The floor of a benchtop plate sealer weighing up to 12 kg carries everything inside. Dimensions are in mm: x from the middle, y back from the front seam, z up from the bench.

- Rubber feet, 21 high with M4 studs: (±58, 38), (±58, 275).
- Press legs, M4 threads in their ends: (±79, 17), (±79, 182).
- Power supply, M3 threads underneath: (0, 140.5), (0, 195.5).
- Relay, M4 screws from above: (−3.8, 264), (43.8, 264).
- Side panel tabs, M3 screws from below: (±81, 45), (±81, 268).
- Rear panel, inner face at y 302.5: M3 screws at x ±55, z 36.
- 12 mm drain pipe, passing down: (12, 64).
- M4 earth points: (−30, 280), (−62, 245).
- Cable ties: (−58, 52), (−58, 167).

The side panels stand 178 apart inside and are earthed through this part. Spills may reach it. 1,000 a year.

The floor must carry 118 N on four feet and earth the panels. I laser-cut it from 2 mm DC01 steel, bend it once and zinc-plate it, so that the earth joints stay conductive.

The worst case puts the whole weight on the rear press legs, 144 mm behind the front feet and 93 mm ahead of the rear ones: 118 × 144 × 93 / 237 = 6.7 N m. Over the full width less the two leg holes, that is about 60 MPa.

The rear edge turns up 23 mm to meet the rear panel. Its holes lie 9 mm clear of the bend.

A 2 mm sheet gives an M4 thread under three turns. Feet and relay therefore get clinch nuts, as do the panels' M3 screws, while the lightly loaded cable ties use M3 threads in the sheet. The drain pipe has a 14 mm hole, 1 mm clear all round. At 175 mm wide, the floor leaves 1.5 mm to each side panel.

CAD program (CadQuery, mm):

```python
"""Base."""

import cadquery as cq

CLEAR = {2: 2.4, 3: 3.4, 4: 4.5, 5: 5.5}
CLINCH = {3: 4.2, 4: 5.4}


def sides(*points):
    """The points, then their mirror images across the middle plane."""
    return [(s * x, *rest) for s in (1, -1) for x, *rest in points]


depth = 305
seam = 0.3
skin_t, sheet_t, base_t = 1, 1.5, 2
base_z, chassis_half = 21, 87.5
floor_z, rear_y = base_z + base_t, depth - skin_t - sheet_t
feet, tab_screws = sides((58, 38), (58, 275)), sides((81, 45), (81, 268))
rear_foot_screws = sides((55, 36))
earth_studs = [(-30, 280), (-62, 245)]
supply_y, relay_at = 168, (20, 264)
supply_screws = [(0, supply_y + y) for y in (-27.5, 27.5)]
relay_screws = [(relay_at[0] + x, relay_at[1]) for x in (-23.8, 23.8)]
frame_half = 75
frame_t = 8
leg_screws = sides((frame_half + frame_t / 2, 17), (frame_half + frame_t / 2, 182))
drain_at = (12, 64)
drain_d = 12
base_ties = [(-58, 52), (-58, 167)]


def bent_edge(y, z):
    return cq.selectors.NearestToPointSelector((0, y, z))


base = (
    cq.Workplane("YZ")
    .polyline([
        (seam, base_z),
        (rear_y, base_z),
        (rear_y, base_z + 23),
        (rear_y - base_t, base_z + 23),
        (rear_y - base_t, floor_z),
        (seam, floor_z),
    ])
    .close()
    .extrude(chassis_half, both=True)
    .edges(bent_edge(rear_y - base_t, floor_z))
    .fillet(base_t)
    .edges(bent_edge(rear_y, base_z))
    .fillet(2 * base_t)
)

# Floor
base = (
    base.copyWorkplane(cq.Workplane("XY", origin=(0, 0, floor_z)))
    .pushPoints(leg_screws).hole(CLEAR[4], base_t)
    .pushPoints(supply_screws).hole(CLEAR[3], base_t)
    .pushPoints(earth_studs).hole(4, base_t)
    .pushPoints(base_ties).hole(3, base_t)
    .pushPoints([drain_at]).hole(drain_d + 2, base_t)
    .pushPoints(feet + relay_screws).hole(CLINCH[4], base_t)
    .pushPoints(tab_screws).hole(CLINCH[3], base_t)
)

# Rear flange
base = (
    base.copyWorkplane(cq.Workplane("XZ", origin=(0, rear_y - base_t, 0)))
    .pushPoints(rear_foot_screws).hole(CLINCH[3], base_t)
)

result = base
```
